Design the fixed housing between a 3,000 rpm wafer spindle inside and a slow turntable outside. All heights are from its lower face, which stands on a seal carrier 120 mm across.

Inside: two 6205 bearings (52 mm outside) at 13 to 28 and 101 to 116 mm. The carrier's 51.98 mm spigot rises 13 mm and supports the lower one. A wave washer, 2.4 mm high when loaded to 100 N, presses down on the upper one. The shaft leaves upward with a 32 mm collar.

Outside: two thin bearings, 65 mm bore and 10 mm wide, at 25 to 35 and 124.7 to 134.7 mm. They are slid on from above, and the lower one carries the table. Its inner ring is 71.4 mm across. A cap at 135 mm keeps them on with four M4 screws on a 50 mm circle.

Four M6 cap screws on a 104 mm circle come from above. The table's gear turns over them, 20 mm up.

Worst load: a 12 kg plate set down 230 mm off the axis, 27 N m. Damp air with chemical traces. 20 a year.

Two pairs of bearings must share one axis, so the housing is a single turned piece. Both spindle bearings sit in one 52 mm H7 bore, cut in the same chucking as the flange's face, and so they line up.

The bore stops at 118.4 mm, which is the upper bearing's top plus the washer's 2.4 mm. The 16.6 mm lip above it backs the washer and holds the cap's M4 threads, 10 mm deep. Its 34 mm hole clears the shaft's collar by 1 mm.

Outside, a 71 mm shoulder at 25 mm carries only the lower table bearing's inner ring. Between the two 64.98 mm seats the body is relieved to 64.4 mm, so the lower bearing slides down freely.

The flange is 12 mm thick. With 6 mm screw heads it ends 2 mm under the gear.

The wall at the waist is 6.2 mm: 27,000 N mm / 15,100 mm³ = 1.8 MPa. Aluminium 6061-T6 is ample for that, and anodising protects it from the damp air.

CAD program (build123d, mm):

```python
"""Spindle housing. One bore takes both spindle bearings: the lower stands on the gland, and the wave washer under the lip presses on the upper. The table's bearings sit outside"""

import math
from build123d import *

G18, G14 = 9.73, 13.16  # pipe threads G1/8 and G1/4
PITCH = {3: 0.5, 4: 0.7, 5: 0.8, 6: 1, 8: 1.25, G18: 0.907, 10: 1.5, 12: 1.75, G14: 1.337, 16: 1.5, 20: 1.5}
COLLAR_D = 32
BEARING_D, BEARING_W = 52, 15  # 6205
UPPER_BEARING_Z = 856
COLLAR_Z = UPPER_BEARING_Z + BEARING_W
WAVE_H = 2.4
HOUSING_D = 71
HOUSING_Z = 755
HOUSING_TOP = 890
FLANGE_D, FLANGE_T, FLANGE_BOLTS = 120, 12, 104
CAP_BOLTS = 50
COLLAR_BORE = COLLAR_D + 2
CAP_TAP = (4, 10)
TABLE_BEARING, TABLE_BEARING_Z = (65, 85, 10), (780, 879.7)  # 6813: bore, outside, width; the lower one carries the weight
TABLE_SEAT_D, TABLE_WAIST = TABLE_BEARING[0] - 0.02, (TABLE_BEARING[0] - 0.6, 794, 876)
CLEAR = {3: 3.4, 4: 4.5, 5: 5.5, 6: 6.6, 8: 9, 10: 11}  # clearance holes
LOW = (Align.CENTER, Align.CENTER, Align.MIN)
CUT = Mode.SUBTRACT


def disc(d, z0, z1, mode=Mode.ADD):
    with Locations((0, 0, z0)):
        Cylinder(d / 2, z1 - z0, align=LOW, mode=mode)


def tap_drill(d):
    return round(d - PITCH[d] + 0.01, 1)


def run_out(d):
    """How far a blind hole is drilled past its thread."""
    return math.ceil(2 * PITCH[d])


def tapped(d, depth):
    """A blind tapped hole, down from z = 0."""
    disc(d, -depth, 0, CUT)
    disc(tap_drill(d), -depth - run_out(d), 0, CUT)


def rims(part, d, *heights):
    """The round edges of that diameter at those heights."""
    return [e for e in part.edges().filter_by(GeomType.CIRCLE) if abs(2 * e.radius - d) < 0.01 and any(abs(e.arc_center.Z - z) < 0.01 for z in heights)]


def level(z):
    """Lets a spindle piece whose origin lies at height z be drawn in heights over the floor."""
    return Locations((0, 0, -z))


height = HOUSING_TOP - HOUSING_Z
with BuildPart() as housing:
    disc(FLANGE_D, 0, FLANGE_T)
    with level(HOUSING_Z):
        disc(HOUSING_D, HOUSING_Z, TABLE_BEARING_Z[0])
        disc(TABLE_SEAT_D, HOUSING_Z, TABLE_WAIST[1])
        disc(*TABLE_WAIST)
        disc(TABLE_SEAT_D, TABLE_WAIST[2], HOUSING_TOP)
        disc(BEARING_D, HOUSING_Z, COLLAR_Z + WAVE_H, CUT)
    Hole(COLLAR_BORE / 2)
    chamfer(rims(housing, BEARING_D, 0) + rims(housing, TABLE_SEAT_D, height), 0.8)
    with Locations((0, 0, height)), PolarLocations(CAP_BOLTS / 2, 4, 45):
        tapped(*CAP_TAP)
    with PolarLocations(FLANGE_BOLTS / 2, 4, 45):
        Hole(CLEAR[6] / 2)

result = housing.part
```
